- Purpose: holds an inductive sensor that tells a kiosk's safety relay whether a service door is shut.
- Host: the underside of a 40 mm wide horizontal steel frame tube. The shut door's inner face is flush with the tube's outer side.
- Sensor: M12 x 1 barrel, level and square to the door, axis 20 mm below the tube. Its nose stands 20 mm in front of the face its front nut bears on, and must end 2 mm from the door. A second nut, 18 mm across flats, goes behind; up to 14 mm can be clamped.
- Loads: the sensor weighs 25 g. Someone working inside may push on it with 50 N, and the gap must not change.
- Indoors, next to water barrels.
- 480 needed a year.

A sensor that gets bent away from its door stops the kiosk, so stiffness comes first. The part is a flat tab, 30 x 40 mm, laser cut from 3 mm S235 and welded by its short edge under the tube. Its front face is set 22 mm in from the door: 20 mm of sensor nose and the 2 mm gap.

The 12.5 mm hole is in the middle, 20 mm below the tube, with half a millimetre of play round the M12 barrel. The two nuts clamp the tab and trim the gap. The 30 mm width carries the 18 mm nuts fully and gives the weld its length.

A push of 50 N along the sensor bends the tab at the weld with 50 x 20 = 1000 N mm. On 30 x 3² / 6 = 45 mm³ that is 22 MPa, and the tab moves about 0.01 mm. It is coated with the frame.

The model, in OpenSCAD:

```openscad
// Sensor tab. The origin is the hole's middle on the front face; Z points to the door and Y up to the tube.

$fn = 96;

TAB = [30, 40, 3];
corner_r = 1;
hole_d = 12.5;
eps = 0.01;

// Rounded rectangle, centred on the origin.
module rounded_rectangle(size, r) {
    offset(r) offset(delta = -r) square(size, center = true);
}

module sensor_tab() {
    translate([0, 0, -TAB[2]])
        difference() {
            linear_extrude(TAB[2]) rounded_rectangle([TAB[0], TAB[1]], corner_r);
            translate([0, 0, -eps]) cylinder(d = hole_d, h = TAB[2] + 2 * eps);
        }
}

sensor_tab();
```
